Needed: a lid that keeps trim putty in a small cup hung under a blimp. It is opened at every trim, often while the craft floats, and mustn't get lost or need a tool.

Datum: the centre of the cup's mouth, z up.
- The cup is 24 mm across outside and 22.4 mm inside. At z = -8.2 its outside steps in to 22.4 mm, which leaves a ledge; its bottom is at z = -11.
- Four ears, 5 mm wide and 3 mm thick, stand out at 0, 90, 180 and 270°, flush with the mouth, to 17.5 mm from the axis. Each has a 2 mm hole at 15 mm for a 1.2 mm cord, which runs on upward.
- The putty may fill the cup to 1 mm under the mouth.

If the craft is turned over, up to 26 g of putty rests on the lid. Ten a year.

The cords give a free tether: one lobe of the lid lies over an ear and has its own 2 mm eye, so a cord runs through both and the open lid stays on it.

Two arms at 45° and 225° pass between the ears and snap under the ledge. Each spans 30°, is 0.8 mm thick and hooks in by 0.6 mm. An arm is curved across its width, so its inner corners lie 0.68 mm from the neutral axis, not 0.4 mm. Over 8.4 mm of length, that strains them by 3 × 0.68 × 0.6 / 8.4² = 1.7%, which sintered nylon stands again and again along its layers. A 30° lead spreads the arms as the lid is pushed on, and a thumbnail lifts one off.

The top is 0.8 mm thick. A ring under it, 1 mm deep with 0.3 mm of play, centres the lid in the mouth and stays above the putty.

It is laser sintered in PA12, on edge, so that the arms run along the layers; across them the nylon breaks at far less stretch. With ten a year, undercut barbs cost nothing extra this way; a mould would need slides.

CAD program (CadQuery, mm):

```python
"""Ballast lid. It lies on z = 0, with its eye over an ear of the cup and its arms between the ears."""

import math
import cadquery as cq

LEAD_IN = 0.3
CUP_D = 24
CUP_H = 11
CUP_WALL = 0.8
CUP_FOOT_H = 2.8
CUP_ROOM_R = CUP_D / 2 - CUP_WALL
CUP_EAR_R = 15
CUP_EAR_D = 5
CUP_EAR_HOLE = 2
LID_T, LID_PLAY, LID_SPIGOT = 0.8, 0.3, 1  # one cord runs through the lid's eye and keeps it captive
CATCH_ARC, CATCH_BARB, CATCH_LAND, CATCH_LEAD, CATCH_PLAY = 30, 0.6, 0.6, 30, 0.2  # two arms snap under the ledge; a thumbnail lifts one off

r, spigot = CUP_D / 2, CUP_ROOM_R - LID_PLAY
inner, outer, barb = r + LID_PLAY, r + LID_PLAY + LID_T, r - CATCH_BARB
seat = CUP_FOOT_H - CUP_H - CATCH_PLAY
land = seat - CATCH_LAND
tip = land - (CATCH_BARB + LID_PLAY) / math.tan(math.radians(CATCH_LEAD))

lid = (
    cq.Workplane("XY")
    .circle(r)
    .extrude(LID_T)
    .pushPoints([(CUP_EAR_R / 2, 0)])
    .slot2D(CUP_EAR_R + CUP_EAR_D, CUP_EAR_D)
    .extrude(LID_T)
    .pushPoints([(CUP_EAR_R, 0)])
    .circle(CUP_EAR_HOLE / 2)
    .cutBlind(LID_T)
)
rim = (
    cq.Workplane("XZ")
    .polyline([(spigot - LID_T, 0), (spigot - LID_T, -LID_SPIGOT), (spigot - LEAD_IN, -LID_SPIGOT), (spigot, LEAD_IN - LID_SPIGOT), (spigot, 0)])
    .close()
    .revolve(360, (0, 0), (0, 1))
)
lid = lid.union(rim)

arm = (
    cq.Workplane("XZ")
    .polyline([(spigot, 0), (inner, 0), (inner, seat), (barb, seat), (barb, land), (inner, tip), (outer, tip),
               (outer, LID_T - LEAD_IN), (outer - LEAD_IN, LID_T), (spigot, LID_T)])
    .close()
    .revolve(CATCH_ARC, (0, 0), (0, 1))
)
for turn in (45, 225):
    lid = lid.union(arm.rotate((0, 0, 0), (0, 0, 1), turn - CATCH_ARC / 2))

result = lid
```
